Please design the inner cover of a toy car's gear case; it also holds the motor. Datum: the case's joint face, z toward the gears; x from the car's middle, mm.

- Case rim: x −45 to 12.5, y ±12.5, corners 3.5; pilots for 2.6 mm screws at (−41.5, ±9), (9, 0); holes of 1.95 at (9, 9), (−24.5, −10).
- Motor: x −9, front face at z −1.6; can 20.1 across, 15.1 over flats that face x, 25 long. It goes in with its 6.3 mm pinion on; nose 6.15. In the closed hull a rib at z −29.3, 0.4 behind the motor's tail, stops it from backing out.
- Output shaft: x −31.5, journal 2.8, ending at z −5.4, where a press anvil must reach it.
- Fixed gear pin: x −19.5, 2 mm, ending at z −4.6.
- Gear hubs run at z 0.2; moulding stubs stand 0.5 proud, 4.6 across on the shaft, 3.6 on the pin.

Motor torque is 5.4 mN m, both ways. Greased, dry indoors. Yearly need: 100,000.

Three axes must keep their centres, so motor seat and both inner supports belong in one moulding. PA6 suits greased plain bearings. The plate is 1.6 mm thick, and two moulded pegs of 1.8 mm locate it on the case before the screws go in.

The motor slides into a sleeve 13 mm long, about half its can. The sleeve follows the can's flats, which take the torque. It has 0.15 mm of room all round, and four crush ribs leave 15.06 mm for the 15.1 mm can, so they centre it along the line of the gear axes in spite of moulding tolerance. A 7 mm hole passes the pinion. The hull's rib, not the crush ribs' grip, keeps the motor in the sleeve.

The shaft runs in a 2.9 mm bore that is open at the back for the anvil. The pin's bore is 2.05 mm and closed. Both mouths are sunk 0.6 mm, and wider than the stubs on the gears' hubs, so the hubs run on clean rings and the stubs touch nothing.

CAD program (FreeCAD, mm):

```python
"""Gear cover. The inner half of a gear case, with the motor's sleeve and the inner bearings, whose mouths are sunk to clear the gears' gates"""

import FreeCAD as App
import Part
from FreeCAD import Vector
from math import radians, sqrt, tan

WALL = 1.6
RIB = 1.2
DRAFT = 1
CORE_DRAFT = 0.5  # bores, posts and ribs
LEAD_IN = 0.4
ROOT_ROUND = 0.4  # inside corners
GATE_ROOM = 0.6  # over a gate's stub
CASE_SCREW = (2.6, 8, 2.1, 2.9, 5.4)
WHEELBASE = 103
AXLE_X = WHEELBASE / 2
FIRST, SECOND, THIRD = (0.5, 10, 32), (0.5, 12, 36), (0.8, 12, 38)
SHAFT_X = -AXLE_X + THIRD[0] * (THIRD[1] + THIRD[2]) / 2
PIN_X = SHAFT_X + SECOND[0] * (SECOND[1] + SECOND[2]) / 2
MOTOR_X = PIN_X + FIRST[0] * (FIRST[1] + FIRST[2]) / 2
GEAR_PLAY, GEAR_PRESS = 0.1, 0.04  # on the diameter, for all that sets a centre distance
COMPOUND_GATE, SHAFT_GEAR_GATE = 3.6, 4.6  # across the ring gates on the hub ends that face the cover
RUN = 0.2  # other play on the diameter
SHAFT_Y = 26.2
INNER_JOURNAL = 2.8
PIN_D = 2
PIN_Y = 27
PIN_END_PLAY = 0.3
MOTOR_D = 20.1
MOTOR_FLATS = 15.1
COVER_Y = 31.6
CASE_REAR, CASE_FRONT, CASE_HALF, CASE_CORNER = -45, 12.5, 12.5, 3.5
CASE_SCREWS = ((-41.5, 9), (-41.5, -9), (9, 0))
DOWELS = ((9, 9), (-24.5, -10))
DOWEL_D = 1.8
DOWEL_LENGTH = 2.5
INNER_BOSS = 6
PIN_BOSS = 4.6
SLEEVE_LENGTH, SLEEVE_PLAY, MOTOR_HOLE = 13, 0.15, 7  # the motor goes in with its pinion on
CRUSH_D, CRUSH_LENGTH, CRUSH_PITCH = 1.4, 9, 7  # ribs that centre the can by its flats

DOWN = Vector(0, 0, -1)


def lean(height, angle):
    """How far a drafted face moves over its height."""
    return abs(height) * tan(radians(angle))


def peg(x, y, d, start, end, draft=CORE_DRAFT):
    """A round of diameter d at start that narrows toward end."""
    direction = Vector(0, 0, 1) if end > start else DOWN
    return Part.makeCone(d / 2, d / 2 - lean(end - start, draft), abs(end - start), Vector(x, y, start), direction)


def cored(x, y, d, start, end):
    """A hole of diameter d that goes down from start, with a lead-in at its mouth; bearings and seats have no draft."""
    throat = start - LEAD_IN
    mouth = Part.makeCone(d / 2 + LEAD_IN, d / 2, LEAD_IN, Vector(x, y, start), DOWN)
    return mouth.fuse(Part.makeCylinder(d / 2, throat - end, Vector(x, y, throat), DOWN))


def case_outline(less, z):
    """The rounded outline of the case at height z, drawn in by less."""
    x1, x2, y = CASE_REAR + less, CASE_FRONT - less, CASE_HALF - less
    r = CASE_CORNER - less
    k = r * (1 - sqrt(0.5))  # from the sharp corner to the middle of the arc

    def line(a, b):
        return Part.LineSegment(Vector(*a, z), Vector(*b, z)).toShape()

    def arc(a, b, c):
        return Part.Arc(Vector(*a, z), Vector(*b, z), Vector(*c, z)).toShape()

    return Part.Wire([
        line((x1 + r, -y), (x2 - r, -y)),
        arc((x2 - r, -y), (x2 - k, -y + k), (x2, -y + r)),
        line((x2, -y + r), (x2, y - r)),
        arc((x2, y - r), (x2 - k, y - k), (x2 - r, y)),
        line((x2 - r, y), (x1 + r, y)),
        arc((x1 + r, y), (x1 + k, y - k), (x1, y - r)),
        line((x1, y - r), (x1, -y + r)),
        arc((x1, -y + r), (x1 + k, -y + k), (x1 + r, -y)),
    ])


def level(body, height):
    """The edges that lie at this height."""
    return [e for e in body.Edges
            if abs(e.CenterOfMass.z - height) < 0.01 and all(abs(v.Z - height) < 0.01 for v in e.Vertexes)]


def can_outline(grow, z):
    """The section of the motor's can at height z, with its flats toward x."""
    r = MOTOR_D / 2 + grow
    x = MOTOR_FLATS / 2 + grow
    y = sqrt(r**2 - x**2)
    a, b = Vector(MOTOR_X + x, -y, z), Vector(MOTOR_X + x, y, z)
    c, d = Vector(MOTOR_X - x, y, z), Vector(MOTOR_X - x, -y, z)
    return Part.Wire([
        Part.LineSegment(a, b).toShape(),
        Part.Arc(b, Vector(MOTOR_X, r, z), c).toShape(),
        Part.LineSegment(c, d).toShape(),
        Part.Arc(d, Vector(MOTOR_X, -r, z), a).toShape(),
    ])


def can(grow, draft):
    """A block of the can's section, as long as the sleeve, that narrows downward; a negative draft widens it."""
    less = SLEEVE_LENGTH * tan(radians(draft))
    return Part.makeLoft([can_outline(grow, -WALL), can_outline(grow - less, -WALL - SLEEVE_LENGTH)], True, True)


shaft_end, pin_end = SHAFT_Y - COVER_Y, PIN_Y - PIN_END_PLAY - COVER_Y

cover = Part.makeLoft([case_outline(0, 0), case_outline(lean(WALL, DRAFT), -WALL)], True, True)
cover = cover.fuse(can(SLEEVE_PLAY + WALL, DRAFT)).removeSplitter()
cover = cover.cut(can(SLEEVE_PLAY, -CORE_DRAFT))
cover = cover.fuse(peg(SHAFT_X, 0, INNER_BOSS, -WALL, shaft_end))
cover = cover.fuse(peg(PIN_X, 0, PIN_BOSS, -WALL, pin_end - RIB)).removeSplitter()
cover = cover.cut(peg(SHAFT_X, 0, SHAFT_GEAR_GATE + 2 * RUN, 0, -GATE_ROOM, DRAFT))
cover = cover.cut(peg(PIN_X, 0, COMPOUND_GATE + 2 * RUN, 0, -GATE_ROOM, DRAFT)).removeSplitter()

# the feet of the sleeve and bosses, without the plate's own rim, and the floors of the gates' pockets
feet = [e for e in level(cover, -WALL) if all(abs(v.Y) < CASE_HALF - CASE_CORNER - 0.5 for v in e.Vertexes)]
cover = cover.makeFillet(ROOT_ROUND, feet + level(cover, -GATE_ROOM))

cover = cover.cut(Part.makeCylinder(MOTOR_HOLE / 2, WALL, Vector(MOTOR_X, 0, -WALL)))
cover = cover.cut(cored(SHAFT_X, 0, INNER_JOURNAL + GEAR_PLAY, -GATE_ROOM, shaft_end))
cover = cover.cut(cored(PIN_X, 0, PIN_D + GEAR_PLAY / 2, -GATE_ROOM, pin_end))

for side in (-1, 1):
    for end in (-1, 1):
        x = MOTOR_X + side * (MOTOR_FLATS + CRUSH_D - GEAR_PRESS) / 2
        y = end * CRUSH_PITCH / 2
        straight = CRUSH_LENGTH - CRUSH_D
        rib = Part.makeCylinder(CRUSH_D / 2, straight, Vector(x, y, -WALL), DOWN)
        tip = Part.makeCone(CRUSH_D / 2, CRUSH_D / 5, CRUSH_D, Vector(x, y, -WALL - straight), DOWN)
        cover = cover.fuse(rib.fuse(tip))

for x, y in CASE_SCREWS:
    cover = cover.cut(Part.makeCylinder(CASE_SCREW[3] / 2, WALL, Vector(x, y, -WALL)))
for x, y in DOWELS:
    cover = cover.fuse(peg(x, y, DOWEL_D, 0, DOWEL_LENGTH, 3))

result = cover.removeSplitter()
Part.show(result)
```
